This part carries a robot's computer and small boards above its battery. Sizes in mm from the robot's axis (x left, y rearward):
- Four posts with M4 threads: x ±98, y -72 and 104.
- Mini-ITX computer centred at (0, 10), 170 square, warm underneath, with holes at (78.65, -74.84), (-78.83, -51.98), (±78.7, 80.1) from its centre.
- Controller board: holes 92 x 62 about (-45, 145). User board: 77 x 48 about (55, 143). All boards stand 8 above the tray's underside on M3.
- Hung below: a converter on M4 at x 85, y 110 and 176; cable clips on M4 at x 72.5, y -15 and 60.
- Snap-in plug, 10 square, at (97, 188).
- Structural posts leave 224 of width; the rear cover leaves room to y 215.
- About 0.8 kg in all, shaken by thresholds. 1,000 a year.

The load is light and spread out, so thin sheet with its edges turned up does the job. I use 1.5 mm 5052 aluminium, which bends well and is soft enough for steel clinch fasteners.

The tray is 220 mm wide, which leaves 2 mm to the structural posts on each side, and runs from y -82 to 198 to take all three boards and the plug. Lips 12 mm high along both sides stiffen it over the 176 mm between the posts.

Twelve holes of 5.4 mm take clinched M3 standoffs, and four of 4 mm take clinched studs for the converter and the clips. Nobody then has to hold a nut on the hidden side. Four 4.5 mm holes pass the post screws, and a 10.3 mm square hole takes the plug.

Under the computer, fourteen slots of 50 x 8 mm let air rise past its warm underside. The laser cuts every opening in the flat, and two bends finish the part.

CAD program (FreeCAD, mm):

```python
"""Tray."""

import math
import FreeCAD as App
import Part
from FreeCAD import Vector

BEND_R = 2  # inside radius of the bends
TRAY_T = 1.5
TRAY_W = 220
TRAY_Y = (-82, 198)
TRAY_LIP = 12
TRAY_VENT, TRAY_VENTS, CLINCH_HOLE = (50, 8), (64, 18, 2, 7), 5.4  # slot; pitch and count; barrel of the standoffs
TRAY_POSTS = [(x, y) for x in (-98, 98) for y in (-72, 104)]
CONVERTER_AT = (85, 143)
CONVERTER_SCREWS = 66
SHELL_PLUG_AT = (97, 188)
SHELL_PLUG = 10
CONTROL_AT = (-45, 145)
CONTROL_HOLES = (92, 62)
ITX_AT = (0, 10)
ITX_HOLES = [(78.65, -74.84), (-78.83, -51.98), (78.65, 80.1), (-78.83, 80.1)]  # Mini-ITX standard, with the sockets' edge toward -y
USER_AT = (55, 143)
USER_HOLES = (77, 48)
CLIP_SCREW = 12
CLIP_X, CLIP_Y = 60.5, (-15, 60)
CLEAR = {3: 3.4, 4: 4.5, 5: 5.5, 6: 6.6}  # clearance holes


def grid(pitch, at=(0, 0)):
    """Four places on a rectangle about at."""
    return [(at[0] + i * pitch[0] / 2, at[1] + j * pitch[1] / 2) for i in (-1, 1) for j in (-1, 1)]


def pair(pitch, at=(0, 0), angle=0):
    """Two places on a line through at."""
    return [(at[0] + i * pitch / 2 * math.cos(math.radians(angle)), at[1] + i * pitch / 2 * math.sin(math.radians(angle))) for i in (-1, 1)]


def block(width, bottom, radius):
    """Block as long as the tray, up to its lip, with the long lower edges rounded."""
    length = TRAY_Y[1] - TRAY_Y[0]
    box = Part.makeBox(width, length, TRAY_LIP - bottom, Vector(-width / 2, TRAY_Y[0], bottom))
    edges = [e for e in box.Edges if abs(e.Length - length) < 1e-6 and abs(e.CenterOfMass.z - bottom) < 1e-6]
    return box.makeFillet(radius, edges)


def holes(places, radius):
    """Cylinders through the floor of the tray."""
    return [Part.makeCylinder(radius, TRAY_T, Vector(x, y, 0)) for x, y in places]


def slot(length, width, x, y):
    """Slot along x through the floor of the tray."""
    r = width / 2
    a = length / 2 - r
    wire = Part.Wire([
        Part.LineSegment(Vector(x - a, y - r, 0), Vector(x + a, y - r, 0)).toShape(),
        Part.Arc(Vector(x + a, y - r, 0), Vector(x + a + r, y, 0), Vector(x + a, y + r, 0)).toShape(),
        Part.LineSegment(Vector(x + a, y + r, 0), Vector(x - a, y + r, 0)).toShape(),
        Part.Arc(Vector(x - a, y + r, 0), Vector(x - a - r, y, 0), Vector(x - a, y - r, 0)).toShape(),
    ])
    return Part.Face(wire).extrude(Vector(0, 0, TRAY_T))


CLIP_STUDS = [(CLIP_X + CLIP_SCREW, y) for y in CLIP_Y]
CONVERTER_STUDS = pair(CONVERTER_SCREWS, CONVERTER_AT, 90)
TRAY_STANDOFFS = [(ITX_AT[0] + x, ITX_AT[1] + y) for x, y in ITX_HOLES] + grid(CONTROL_HOLES, CONTROL_AT) + grid(USER_HOLES, USER_AT)

tray = block(TRAY_W, 0, BEND_R + TRAY_T).cut(block(TRAY_W - 2 * TRAY_T, TRAY_T, BEND_R))

cuts = holes(TRAY_POSTS, CLEAR[4] / 2)
cuts += holes(CONVERTER_STUDS + CLIP_STUDS, 2)  # for clinch studs M4
plug = SHELL_PLUG + 0.3
cuts.append(Part.makeBox(plug, plug, TRAY_T, Vector(SHELL_PLUG_AT[0] - plug / 2, SHELL_PLUG_AT[1] - plug / 2, 0)))
cuts += holes(TRAY_STANDOFFS, CLINCH_HOLE / 2)  # for clinch standoffs
pitch_x, pitch_y, count_x, count_y = TRAY_VENTS
for i in range(count_x):  # air rises from the open underside
    for j in range(count_y):
        x = ITX_AT[0] + (i - (count_x - 1) / 2) * pitch_x
        y = ITX_AT[1] + (j - (count_y - 1) / 2) * pitch_y
        cuts.append(slot(*TRAY_VENT, x, y))
tray = tray.cut(cuts).removeSplitter()

result = tray
Part.show(result)
```
